Needed: 100 a year of the link between an exoskeleton's ankle and its foot, which swivels in the one and rolls on the other. Heights are from the roll axis, which runs fore and aft. Above, the link turns in two 8 mm bushes, the lower starting at 11 mm and the upper ending at 38 mm. An M4 screw at 26 mm keeps it in; the screw's 7 mm head must seat 3 mm from the swivel axis, on the inner side. Below, the foot has two lugs 18.8 mm apart and a 6 mm screw through them. Two flanged bushes, 8 mm outside and with 1 mm flanges, and two wave spring washers, pressed down to 0.5 mm each, go between. The foot's flat top lies 8.8 mm under the roll axis, and roll must stop at 15 degrees each way. A seated wearer tilts the joint fore and aft with up to 21 N m.

The 21 N m decides the material. An 8 mm stem has a section modulus of 50 mm³, so even the whole moment gives 21,000 / 50 = 420 MPa. That is too much for mild steel, and too near the 500 MPa or so at which even 7075-T6 aluminium yields, but within the 750 MPa or so of quenched and tempered 42CrMo4.

Stem and lug are one piece, as a pressed joint would sit just where the bending is greatest. The stem is turned to a running fit; the lug is then milled to 15.8 × 16 mm. The 15.8 mm is what bushes and washers leave between the foot's lugs.

The lug's underside is a flat 7 mm below the roll axis. Its edges, 8 mm out, come down on the foot's top at 15 degrees, so it needs no stop pin.

A flat 3 mm from the stem's axis seats the screw's head, with an M4 thread through the stem. The cross bore is reamed to 8 mm, and its 1 mm chamfers clear the bend under each bush's flange.

The model, in FreeCAD:

```python
"""Ankle swivel. Origin on the roll axis, Z up the stem. The flat under the lug stops the roll."""

import FreeCAD as App
import Part
from FreeCAD import Vector

ANKLE_DROP = 55
PLAY = 0.1  # on each side of what slides
BUSH_LEAD = 1  # takes the bend under a wrapped bush's flange, ISO 3547
CHANNEL_W = 16
BAR_W = CHANNEL_W - 2 * PLAY
ROLL_PIN = 6
PIVOT_PIN = 8
LUG_R = 8
ANKLE_FOOT = 7
ANKLE_END = -43
STEM_BORE = 26
SWIVEL_SCREW_Y = -29
SWIVEL_FLAT = 3

STEM_R, STEM_FOOT, STEM_TOP = PIVOT_PIN / 2 - 0.015, ANKLE_DROP + ANKLE_END - 1, ANKLE_DROP + ANKLE_END + STEM_BORE

# Stem, flared at the foot and chamfered at the top
flare = Part.makeCone(STEM_R + 0.4, STEM_R, 0.4, Vector(0, 0, STEM_FOOT))
shank = Part.makeCylinder(STEM_R, STEM_TOP - STEM_FOOT - 0.9, Vector(0, 0, STEM_FOOT + 0.4))
tip = Part.makeCone(STEM_R, STEM_R - 0.5, 0.5, Vector(0, 0, STEM_TOP - 0.5))

lug = Part.makeBox(BAR_W, 2 * LUG_R, STEM_FOOT + ANKLE_FOOT, Vector(-BAR_W / 2, -LUG_R, -ANKLE_FOOT))
swivel = lug.multiFuse([flare, shank, tip]).removeSplitter()

# Bore for the roll pin's bushes, with a lead-in at each end
bore_r = (ROLL_PIN + 2) / 2
swivel = swivel.cut(Part.makeCylinder(bore_r, BAR_W, Vector(-BAR_W / 2, 0, 0), Vector(1, 0, 0)))
for side in (-1, 1):
    lead = Part.makeCone(bore_r + BUSH_LEAD, bore_r, BUSH_LEAD, Vector(side * BAR_W / 2, 0, 0), Vector(-side, 0, 0))
    swivel = swivel.cut(lead)

# Flat on the stem, and the screw hole through it
screw_z = ANKLE_DROP + SWIVEL_SCREW_Y
swivel = swivel.cut(Part.makeBox(20, 10 - SWIVEL_FLAT, 2 * 3.7, Vector(-10, SWIVEL_FLAT, screw_z - 3.7)))
swivel = swivel.cut(Part.makeCylinder(4 / 2, PIVOT_PIN, Vector(0, SWIVEL_FLAT, screw_z), Vector(0, -1, 0)))

result = swivel.removeSplitter()
Part.show(result)
```
